- Front cross member of a palletizer's welded floor base; it spreads the feet sideways. 200 a year.
- Datum: floor, machine centre line and the beam's rear face.
- The base's spine, 740 mm wide and 150 mm high, is welded centrally to the rear face; the tops are flush.
- Floor anchor pads, 72 mm wide and 70 mm high, are welded to the front face, centred 664 mm each side and standing at floor level.
- Two sensor covers, 196 x 104 mm, screw to the rear face 557 mm each side and 75 mm up. Each has four M5 screws at 170 x 76 mm and a central cable passage for a Ø36 mm knock-out, and four Ø9 mm holes at 86 x 57 mm for a sensor's M8 screws. The sensors' leads plug in at the front of the cabinet, which stands on the spine 275 mm behind the beam.
- A tunnel for pull-out legs, 104 x 104 mm outside, runs the full length inside, under the top.
- Worst load: 0.65 kN up or down at either anchor.
- Room: 1,600 mm long, 320 mm deep. Indoor, dusty.

The anchor pads end 700 mm from the centre line, so the beam is 1,400 mm long. A downward-open channel, 275 mm deep and 150 mm high, takes the leg tunnel and lets guide and floor be welded in from below.

It is laser cut from 6 mm S235 and folded twice with an 8 mm inside radius. No tooling is needed for 200 a year.

Bending is slight. From the anchor to the spine's edge is 664 − 370 = 294 mm, so 0.65 kN gives 191 N·m. The open channel's section modulus is about 71,000 mm³, which makes 2.7 MPa. The thickness serves the threads instead: 6 mm holds 7.5 turns of M5 and 4.8 of M8, so covers and sensors need no nuts inside a closed base.

Each cover has a Ø40 mm hole behind it, 2 mm clear all round the knock-out. The eight M5 and eight M8 holes are tapped in a jig before welding.

The M8 holes are for the sensors: four round each Ø40 mm hole, tapped through at 86 x 57 mm. Without them no sensor can be fitted, as a solid wall behind the covers' Ø9 mm holes leaves no room for a nut.

The top has a Ø40 mm outlet for the sensors' leads, on the centre line and 60 mm ahead of the rear face, 85 mm clear of the leg tunnel along the front wall. Without it a lead can leave the closed beam only at the other cover. The base's designer is asked to add a rubber grommet for a Ø40 mm hole in 6 mm sheet, with a closed membrane that is slit when a sensor is fitted.

CAD program (build123d, mm):

```python
"""Crossbeam.

The origin is on the floor, on the machine's centre line, 600 behind the beam's rear face; +x points to the front, +z up."""

import math
from typing import NamedTuple
from build123d import *

DECK = 150
BASE_T = 6
BASE_BEND = 8
BEAM_REAR = 600
BEAM_FRONT = 875
BEAM_W = 1400
BLANK_Y = 557
BLANK_SCREWS = (170, 76)
SENSOR_PITCH = (86, 57)
SENSOR_HOLE = 36
OUTLET_X = 660
OUTLET_HOLE = 40  # for the sensors' leads, with a grommet
PITCH = {3: 0.5, 4: 0.7, 5: 0.8, 6: 1, 8: 1.25, 10: 1.5, 12: 1.75, 16: 2}


class Holes(NamedTuple):
    """Like holes, sunk into a face against its normal."""
    face: Plane
    at: list
    d: float
    depth: float
    kind: str = "drilled"  # or tapped, reamed, flat (a counterbore) or sunk (with a countersink)
    blind: bool = False
    pitch: float = 0
    sink: float = 0
    point: float = 140

    @property
    def core(self):
        return round(self.d - self.pitch, 1) if self.kind == "tapped" else self.d - 0.5 * (self.kind == "reamed" and self.d >= 13)

    @property
    def drilled(self):
        return self.depth + self.blind * {"tapped": 2 * self.pitch, "reamed": 1}.get(self.kind, 0)

    def places(self, lift=0):
        return [self.face.location * Pos(x, y, lift) for x, y in self.at]


def tapped(face, at, m, depth, blind=False, pitch=0):
    return Holes(face, at, m, depth, "tapped", blind, pitch or PITCH[m])


def facing(origin, normal, across):
    return Plane(origin=origin, z_dir=normal, x_dir=across)


def corners(w, h, x=0, y=0):
    return [(x + a * w / 2, y + b * h / 2) for a, b in ((-1, -1), (1, -1), (1, 1), (-1, 1))]


def outline(plane, points, radius=0):
    if sum(a[0] * b[1] - a[1] * b[0] for a, b in zip(points, [*points[1:], points[0]])) < 0:
        points = points[::-1]
    with BuildSketch(plane) as sketch:
        Polygon(*points, align=None)
        if radius:
            fillet(sketch.vertices(), radius)
    return sketch.sketch


def strip(plane, path, t, radius):
    """Section of bent sheet: path is one of its faces, and the metal lies to the left."""
    near = [Vector(p) for p in path]
    ways = [(b - a).normalized() for a, b in zip(near, near[1:])]
    left = [Vector(-w.Y, w.X) for w in ways]
    far = [p + (m + n) * (t / (1 + m.dot(n))) for p, m, n in zip(near, left[:1] + left, left + left[-1:])]
    with BuildSketch(plane) as sketch:
        Polygon(*near, *far[::-1], align=None)
        for p, q, a, b in zip(near[1:], far[1:], ways, ways[1:]):
            outer, inner = (p, q) if a.cross(b).Z > 0 else (q, p)
            fillet(sketch.vertices().sort_by_distance(outer)[0], radius + t)
            fillet(sketch.vertices().sort_by_distance(inner)[0], radius)
    return sketch.sketch


def turn(points, mode=Mode.ADD):
    revolve(outline(Plane.XZ, points), Axis.Z, mode=mode)


def drill(*patterns):
    for h in patterns:
        r, core = h.d / 2, h.core / 2
        above = 12 if h.kind == "flat" else 0
        wall = [(h.sink / 2, 0), (r, r - h.sink / 2)] if h.sink else [(r, above)]
        wall.append((r, -h.depth))
        if h.blind and h.kind != "flat":
            wall += [(core, -h.depth)] * (core < r) + [(core, -h.drilled)] * (h.drilled > h.depth)
        tip = -h.drilled - core * math.tan(math.radians(90 - h.point / 2)) * (h.blind and h.kind != "flat")
        with BuildPart(mode=Mode.PRIVATE) as cutter:
            turn([(0, above), *wall, (0, tip)])
        with Locations(*h.places()):
            add(cutter.part, mode=Mode.SUBTRACT)


BEAM_BACKS = [facing((BEAM_REAR, s * BLANK_Y, DECK / 2), (-1, 0, 0), (0, -1, 0)) for s in (-1, 1)]
BEAM_HOLES = [tapped(face, corners(*pitch), m, BASE_T) for face in BEAM_BACKS for pitch, m in ((BLANK_SCREWS, 5), (SENSOR_PITCH, 8))]


def channel(plane, a, b):
    return strip(plane, [(b, 0), (b, DECK), (a, DECK), (a, 0)], BASE_T, BASE_BEND)


with BuildPart() as beam:
    extrude(channel(Plane.XZ, BEAM_REAR, BEAM_FRONT), BEAM_W / 2, both=True)
    drill(*BEAM_HOLES, *(Holes(face, [(0, 0)], SENSOR_HOLE + 4, BASE_T) for face in BEAM_BACKS))
    drill(Holes(Plane.XY.offset(DECK), [(OUTLET_X, 0)], OUTLET_HOLE, BASE_T))

result = beam.part
```
